Past this fixed slide, a gantry's column moves up and down. Positions in mm: x from the column's middle, z from the slide's middle, depth from the guide blocks' tops.

- Two guide blocks, 32 wide and 58.8 long, at x -19, z ±30.5; M3 threads on 25 x 25
- An adapter plate lies 8.5 above the tops: M5 screws at (±19, ±48), 5 mm dowels at (12, ±32)
- The nut carrier's head, 32 x 36 at x 14, is level with the tops: M4 at x 2.25 and 25.75, z ±11, and a 4 mm dowel hole at z 0 between the screws of each pair
- Two band shoes, 15 x 12, at (14, ±41), held by M3
- The column's face is 16 below the tops. Band clamps on it, x -2.5 to 30.5, stand 5.5 proud and must pass
- A switch flag can sit on either side, at x ±37
- Emergency stop: up to 2.9 kN sideways on a block, the two in opposite directions
- 400 a year

Sideways load governs. Four M3 of class 12.9 at about 3.8 kN each hold 4 x 3.8 x 0.15 = 2.3 kN by friction, less than the load. So the blocks lie in a groove 32.04 mm wide, whose walls are shoulders for both. The inner wall is 9 mm thick, and open in the middle for the carrier. The flags' plane fixes the width at 74 mm, which leaves the outer wall only 2 mm: it lines the blocks up but can carry little. That is the weak side. As the blocks push opposite ways, one always leans on it. Friction leaves it 2.9 - 2.3 = 0.6 kN, halfway up 12 mm of contact and along the 47 mm of the block's steel body: 600 x 6 / (47 x 2² / 6) = 115 MPa at its root, where 6061-T6 yields at about 275. It holds only while the screws keep their preload; alone, the wall would yield at 1.4 kN.

Above the blocks remain 8.5 mm, enough to sink every screw head below the face and to give the adapter's M5 full thread. A recess as deep as the groove makes room for carrier, band and shoes, and a channel 3.5 mm deep along the underside lets the band clamps pass.

Two 4 mm dowels pressed in here place the carrier; 5.02 mm holes slip over the adapter's. The groove and the holes need one setting each side, so the slide is milled from 6061-T6, 120 mm long. Both sides have M3 threads for a flag.

CAD program (CadQuery, mm):

```python
"""Z slide. Here y runs from the column's back toward the adapter plate, and the guide blocks' tops lie at y 68."""

import math
import cadquery as cq

FLAG_GAP = 0.7
PITCH = {2: 0.4, 2.5: 0.45, 3: 0.5, 4: 0.7, 5: 0.8, 6: 1, 8: 1.25}
CORE = {2: 1.6, 2.5: 2.05, 3: 2.5, 4: 3.3, 5: 4.2, 6: 5, 8: 6.8}
CLEAR = {2: 2.4, 2.5: 2.9, 3: 3.4, 4: 4.5, 5: 5.5, 6: 6.6, 8: 9}
SINK = {2.5: 5, 3: 6, 4: 8, 5: 9.5, 6: 11, 8: 15}
PILOT_PLAY = 0.04
SLIP = {4: 4.02, 5: 5.02, 6: 6.02}  # dowels are pressed into one piece, and the other slips over them with holes of this size
CARRIAGE_FACE = -111.5
PLATE_T = 12
Z_PLATE_FACE = CARRIAGE_FACE - 2 * PLATE_T
COLUMN_Y = -212
COLUMN_W = 72.6
NECK_X = 14
BAND_W = 14
BAND_WAY = BAND_W + 1
SHOE_Z = 41
SHOE_L = 12
Z_RAIL_X = -19
Z_BLOCK_W = 32
Z_BLOCK_Z = 30.5
Z_BLOCK_TOP = 68
Z_BLOCK_GRIP = 4.5
Z_BLOCK_HOLES = [(i * 12.5, k * 12.5) for i in (-1, 1) for k in (-1, 1)]
Z_BLOCK_SCREWS = [(Z_RAIL_X + x, side * Z_BLOCK_Z + z) for side in (-1, 1) for x, z in Z_BLOCK_HOLES]
SLIDE_L = 120
SLIDE_W = COLUMN_W + 2 * FLAG_GAP
SLIDE_UNDER = 55
SLIDE_FACE = Z_PLATE_FACE - COLUMN_Y
SLIDE_SCREWS = [(i * 19, k * 48) for i in (-1, 1) for k in (-1, 1)]
SLIDE_DOWELS = [(12, k * 32) for k in (-1, 1)]
SLIDE_SIDE_Y, SLIDE_SIDE_Z = 72, (12.5, 26.5)
SLIDE_WAY_X, SLIDE_WAY_Y = 31, 58.5  # the band's clamps and screws pass here in an overrun
CARRIER_HEAD_W = 32
CARRIER_HEAD_L = 36
CARRIER_SCREWS = [(NECK_X + i * 11.75, k * 11) for i in (-1, 1) for k in (-1, 1)]
CARRIER_DOWELS = [(x, 0) for x, _ in CARRIER_SCREWS[::2]]
SIDES = (-1, 1)


def bore(d, depth, core, core_depth, lead=0):
    """The room of a stepped hole with a drill point, from z 0 down."""
    mouth = [(d / 2 + lead, 0), (d / 2, -lead)] if lead else [(d / 2, 0)]
    tip = core_depth + core / 2 / math.tan(math.radians(59))
    outline = [(0, 0), *mouth, (d / 2, -depth), (core / 2, -depth), (core / 2, -core_depth), (0, -tip)]
    return cq.Workplane("XZ").polyline(outline).close().revolve(360, (0, 0), (0, 1)).val()


def tapped(size, depth):
    return bore(size, depth, CORE[size], depth + 3 * PITCH[size])


def reamed(d, depth):
    return bore(d, depth, round(d - 0.2, 1), depth + 0.5, lead=0.3)


def holes(body, room, plane, points):
    return body.copyWorkplane(cq.Workplane(plane)).pushPoints(points).cutEach(lambda loc: room.moved(loc), True)


def make_z_slide():
    half, end, plate = SLIDE_W / 2, SLIDE_L / 2, SLIDE_FACE - Z_BLOCK_TOP
    # both walls are shoulders of the blocks
    left, right = [Z_RAIL_X + side * (Z_BLOCK_W + PILOT_PLAY) / 2 for side in SIDES]
    slide = (
        cq.Workplane("XY")
        .polyline([
            (-half, SLIDE_UNDER),
            (left, SLIDE_UNDER),
            (left, Z_BLOCK_TOP),
            (right, Z_BLOCK_TOP),
            (right, SLIDE_WAY_Y),
            (SLIDE_WAY_X, SLIDE_WAY_Y),
            (SLIDE_WAY_X, SLIDE_UNDER),
            (half, SLIDE_UNDER),
            (half, SLIDE_FACE),
            (-half, SLIDE_FACE),
        ])
        .close()
        .extrude(end, both=True)
    )

    # room for the carrier's head, the band and its shoes
    for x, width, length in (
        (NECK_X - 4, CARRIER_HEAD_W + 12, CARRIER_HEAD_L + 6),
        (NECK_X, BAND_WAY + 0.2, 2 * SHOE_Z + SHOE_L + 7),
    ):
        pocket = (
            cq.Workplane("XZ", origin=(x, Z_BLOCK_TOP, 0))
            .rect(width, length)
            .extrude(Z_BLOCK_TOP - SLIDE_UNDER)
            .edges("|Y")
            .fillet(3.5)
        )
        slide = slide.cut(pocket)

    # local y runs along -z here, and each pattern is symmetric in z
    face = cq.Plane(origin=(0, SLIDE_FACE, 0), xDir=(1, 0, 0), normal=(0, 1, 0))
    slide = (
        slide.copyWorkplane(cq.Workplane(face))
        .pushPoints(Z_BLOCK_SCREWS + [(NECK_X, side * SHOE_Z) for side in SIDES])
        .cboreHole(CLEAR[3], SINK[3], plate - Z_BLOCK_GRIP, plate)
    )
    under = cq.Plane(origin=(0, Z_BLOCK_TOP, 0), xDir=(1, 0, 0), normal=(0, -1, 0))
    slide = holes(slide, reamed(4, 5), under, CARRIER_DOWELS)
    slide = (
        slide.copyWorkplane(cq.Workplane(face))
        .pushPoints(CARRIER_SCREWS)
        .cboreHole(CLEAR[4], SINK[4], plate - 4, plate)
    )
    slide = slide.copyWorkplane(cq.Workplane(face)).pushPoints(SLIDE_SCREWS).hole(5, plate)
    slide = holes(slide, reamed(SLIP[5], 5), face, SLIDE_DOWELS)
    for side in SIDES:
        flank = cq.Plane(origin=(side * half, SLIDE_SIDE_Y, 0), xDir=(0, 1, 0), normal=(side, 0, 0))
        slide = holes(slide, tapped(3, 5), flank, [(0, side * z) for z in SLIDE_SIDE_Z])
    return slide


result = make_z_slide()
```
